A small brushless fan motor needs its stator core: a stack 6 mm high, made of twelve identical sheets. That makes 1,200,000 sheets a year.

The core is bonded over a brass tube of 8.5 mm. Round it turns a ring magnet with four poles and an 18.8 mm bore, at about 13,000 rpm. Four coils are wound directly on the core by a needle, each of 120 turns of 0.112 mm wire. Plastic linings, 0.5 mm thick with 0.05 mm of play, go into the slots first and overhang each side of the slot openings by 0.2 mm; the needle then needs 1.2 mm. The lining at the rear has four pits, 1.2 mm wide and 0.3 mm deep, on a radius of 6.8 mm. They take the pegs that stand out of the core's end, so that it fits only one way up.

The rotor must start by itself, always the same way, so it may never come to rest on a dead point. The stack has to hold together on its way from the press to winding. Core loss heats the coils, which already run close to what their insulation bears.

Four poles at 13,000 rpm reverse the flux at 433 Hz, so plain steel would run hot. I use M400-50A electrical steel, 0.5 mm thick, bought with insulation on both faces and blanked in a progressive die.

There are four teeth, 2.6 mm wide. Each tooth's flux splits two ways in the yoke, which is 1.2 mm wide, close to half a tooth. The slot openings are 1.6 mm, which leaves the needle its 1.2 between the linings.

Each pole face is an arc shifted 0.15 mm sideways. The air gap then runs from 0.28 to 0.47 mm along the pole, and the magnet parks toward the narrow end, off its dead point.

In each tooth a 1 mm dimple is pushed 0.2 mm through. Its peg is 0.02 larger than the pit of the next sheet, so the stack locks under a press without welds that would short the sheets. This is done outside the die, with twelve counted sheets at a time: pressed together in the die, identical sheets would lock into one endless column. They therefore leave it loose, all the same way up, on a rod. The 8.55 mm bore leaves room for the bond.

The model, in FreeCAD:

```python
"""Lamination."""

import FreeCAD as App
import Part
from FreeCAD import Vector

FAN = 40
LAM_T = 0.5
STATOR_BORE, YOKE_R, TOOTH_W, SHOE_R, STATOR_R, SLOT_W, POLE_SHIFT = 8.55, 5.5, 2.6, 8.1, 9.1, 1.6, 0.15
DIMPLE_D, DIMPLE_GRIP, DIMPLE_H, DIMPLE_R = 1, 0.02, 0.2, 6.8  # half-sheared: each sheet's pegs lock in the pits of the next


def around(shape, start=0):
    """Four copies of a shape about the Z axis."""
    return [shape.rotated(Vector(0, 0, 0), Vector(0, 0, 1), start + angle) for angle in (0, 90, 180, 270)]


def upright_edges(shape):
    return [e for e in shape.Edges if e.BoundBox.ZLength > LAM_T / 2]


def slots():
    """The four winding slots."""
    ring = Part.makeCylinder(SHOE_R, LAM_T).cut(Part.makeCylinder(YOKE_R, LAM_T))
    room = ring.common(Part.makeBox(FAN, FAN, LAM_T, Vector(TOOTH_W / 2, TOOTH_W / 2, 0)))
    room = room.Solids[0]
    return around(room.makeFillet(0.25, upright_edges(room)))


def mouths(width):
    length = SHOE_R - YOKE_R
    mouth = Part.makeBox(length, width, LAM_T, Vector(SHOE_R - length / 2, -width / 2, 0))
    return around(mouth, 45)


def stator():
    """Each pole face is shifted sideways, so that the rotor parks off its dead point."""
    outline = Part.makePolygon([Vector(0, 0, 0), Vector(FAN, -FAN, 0), Vector(FAN, FAN, 0), Vector(0, 0, 0)])
    quadrant = Part.Face(outline).extrude(Vector(0, 0, LAM_T))
    pole = Part.makeCylinder(STATOR_R - POLE_SHIFT / 2, LAM_T, Vector(0, POLE_SHIFT, 0)).common(quadrant)
    poles = around(pole)
    body = poles[0].multiFuse(poles[1:]).removeSplitter()
    body = body.cut(slots()).cut(mouths(SLOT_W)).removeSplitter()
    corners = [
        e
        for e in upright_edges(body)
        if min(abs(e.CenterOfMass.x), abs(e.CenterOfMass.y)) > SHOE_R / 2
    ]
    return body.makeFillet(0.25, corners).cut(Part.makeCylinder(STATOR_BORE / 2, LAM_T))


pegs = around(Part.makeCylinder((DIMPLE_D + DIMPLE_GRIP) / 2, DIMPLE_H, Vector(DIMPLE_R, 0, -DIMPLE_H)))
pits = around(Part.makeCylinder(DIMPLE_D / 2, DIMPLE_H, Vector(DIMPLE_R, 0, LAM_T - DIMPLE_H)))
lamination = stator().multiFuse(pegs).cut(pits).removeSplitter()

result = lamination
Part.show(result)
```
